Work passes through the housings before and after the blast chamber on driven rollers. Please size the tube for these rollers: 17 a machine, 340 a year.

The heaviest piece is 4 t and 1.5 m long, and the rollers stand 323.85 mm apart. At worst an end roller takes 12 kN, and it may come at mid-span. The bearings sit outside the walls, with 2,484 mm between their middles.

The walls' inner faces are 2,388 mm apart. A roller can float 3.5 mm toward either wall and must not rub. For service it is slid out whole through a 110.5 mm hole in the wall. Journals are welded into both ends and will be turned to suit your bore.

Loose shot falls on these rollers, but the wheels don't aim at them.

Bending sets the section, and the hole in the wall limits the diameter. A load of 12 kN in the middle of 2,484 mm gives 12 × 2.484 / 4 = 7.5 kN m. A 108 × 5 mm tube has a section modulus of 39,800 mm³, so it sees 187 MPa. S235 yields at 235, which leaves a margin of a quarter. An 89 × 4 mm tube would see about 340 MPa and stay bent.

At 108 mm the roller still slides through the 110.5 mm hole.

The tube is S235, sawn to length and left bare, because work and shot would rub off any paint. Wear steel isn't needed outside the direct blast.

It is 2,380 mm long. That leaves 4 mm at each wall, just more than the 3.5 mm of float, so an end never rubs. Both ends are cut square and plain for the journals' welds.

CAD program (CadQuery, mm):

```python
"""Inner roller tube."""

import cadquery as cq

ROLLER_D = 108
ROLLER_WALL = 5
INNER_TUBE = (-1190, 1190)

start, end = INNER_TUBE

# XZ faces -y, so the tube is drawn at its +y end and extruded towards -y
result = (
    cq.Workplane("XZ", origin=(0, end, 0))
    .circle(ROLLER_D / 2)
    .circle(ROLLER_D / 2 - ROLLER_WALL)
    .extrude(end - start)
)
```
